A lunar rover carries its solar cells upright on both sides, and this is the board that holds them. From the board's centre, nine M3 standoffs stand at -276, 0 and 276 mm along and at 77, -3 and -83 mm up. The 48 cells, 88 × 37 mm with upper corners cropped by 15 × 12, lie in eight columns at 92 mm and six rows at 40, the top edge of the first row 124 mm up. Two leads, 10 mm apart, pass to a terminal behind, 43 mm below the centre. Suspension arms swing past 11 mm outside the standoffs' faces. Cells, film and wiring add 0.35 kg; launch brings 50 g, and sunlight about 107 °C. Four boards are needed a year.

Cells need a flat, insulating board that can be cut without a mould, so I rout it from 3 mm phenolic laminate. The cell field measures 732 × 237 mm. A board of 750 × 260 mm leaves a margin all round, and its corners have a 6 mm radius.

The standoffs fall where the cropped corners of two cells meet. A countersunk M3 head, 6.7 mm across, fits there with nearly 2 mm to the cells, so no cell is lost to a screw. The three middle screws have such heads; the six outer ones have button heads, 5.7 mm across. Two 2.4 mm holes pass the leads.

Each end overhangs its last screws by 99 mm. The loaded board weighs about 1.15 kg, so at 50 g an overhang pulls 74 N at half that length, or 3.7 N m. Across the slots there that gives about 10 MPa. The middle screws, between two spans of 276 mm, carry more: 5.3 N m and about 15 MPa, still low for this laminate. Vibration may multiply it and has to be tested. At 3 mm, with film and cells on top, the cool board stays about 7 mm clear of the arms.

In sunlight the board needs room to grow. The wall behind the standoffs stays near 20 °C, and a board 87 °C hotter grows by 0.5 mm in each 276 mm span. Nine countersunk heads would hold it fast, so it could bow by about 7 mm and touch the arms. So only the three middle screws fix the board; at 50 g along it they carry 190 N each, little for M3. The six outer holes are slots without countersinks, 3.4 mm wide and 5 mm long, lying along the board, with button-head screws locked just short of clamping. Those heads stand 1.7 mm up, still 6 mm from the arms. The slots give them 1 mm of travel each way, so I ask the film's designer for 8 mm holes round them.

Upward, the board grows by only 0.14 mm in the 80 mm between screws. The slots have 0.2 mm of play for that. Between the middle screws the board can bow by about 2 mm at most, which leaves 5 mm to the arms.

CAD program (FreeCAD, mm):

```python
"""Solar panel."""

import FreeCAD as App
import Part
from FreeCAD import Vector

X = Vector(1, 0, 0)
Y = Vector(0, 1, 0)
Z = Vector(0, 0, 1)
CLEAR = {2: 2.4, 2.5: 2.9, 3: 3.4, 4: 4.5, 5: 5.5}  # ISO 273 medium clearance holes
SUNK = {3: 6.72, 4: 8.96}  # ISO 10642 heads
PANEL_L = 750
PANEL_H = 260
PANEL_T = 3
COLUMN = 92
ROW = 40
CELL_TOP = 124
PANEL_SCREWS = [(c * COLUMN, CELL_TOP - r * ROW - 7) for r in (1, 3, 5) for c in (-3, 0, 3)]
FIXED_SCREWS = [(x, y) for x, y in PANEL_SCREWS if x == 0]
SLIDING_SCREWS = [(x, y) for x, y in PANEL_SCREWS if x != 0]
SLIDE_L = 5  # length of the slots in which the hot board slides
LEAD_V = CELL_TOP - 4 * ROW - 7


def drilled(points, z, d, depth, mouth=0):
    """Plain holes, with a 90 degree mouth of that diameter."""
    sink = (mouth - d) / 2 if mouth else 0
    tools = []
    for x, y in points:
        tools.append(Part.makeCylinder(d / 2, depth - sink, Vector(x, y, z - depth)))
        if mouth:
            tools.append(Part.makeCone(d / 2, mouth / 2, sink, Vector(x, y, z - sink)))
    return tools


def countersunk(points, z, m, depth):
    return drilled(points, z, CLEAR[m], depth, SUNK[m])


def slot(x, y, length, width, depth):
    """A slot along x, from z = 0 up."""
    c = Vector(x, y, 0)
    r = width / 2
    s = length / 2 - r
    a, b = c - X * s - Y * r, c + X * s - Y * r
    e, f = c + X * s + Y * r, c - X * s + Y * r
    outline = Part.Wire([
        Part.LineSegment(a, b).toShape(),
        Part.Arc(b, c + X * (length / 2), e).toShape(),
        Part.LineSegment(e, f).toShape(),
        Part.Arc(f, c - X * (length / 2), a).toShape(),
    ])
    return Part.Face(outline).extrude(Z * depth)


FEED_THROUGH = [(0, LEAD_V + v) for v in (-5, 5)]  # the strings' two leads

panel = Part.makeBox(PANEL_L, PANEL_H, PANEL_T, Vector(-PANEL_L / 2, -PANEL_H / 2, 0))
panel = panel.makeFillet(6, [e for e in panel.Edges if e.BoundBox.ZLength > PANEL_T / 2])
cuts = drilled(FEED_THROUGH, PANEL_T, CLEAR[2], PANEL_T)
# for button heads, locked just short of clamping
cuts += [slot(x, y, SLIDE_L, CLEAR[3], PANEL_T) for x, y in SLIDING_SCREWS]
cuts += countersunk(FIXED_SCREWS, PANEL_T, 3, PANEL_T)
panel = panel.cut(cuts)

result = panel.removeSplitter()
Part.show(result)
```
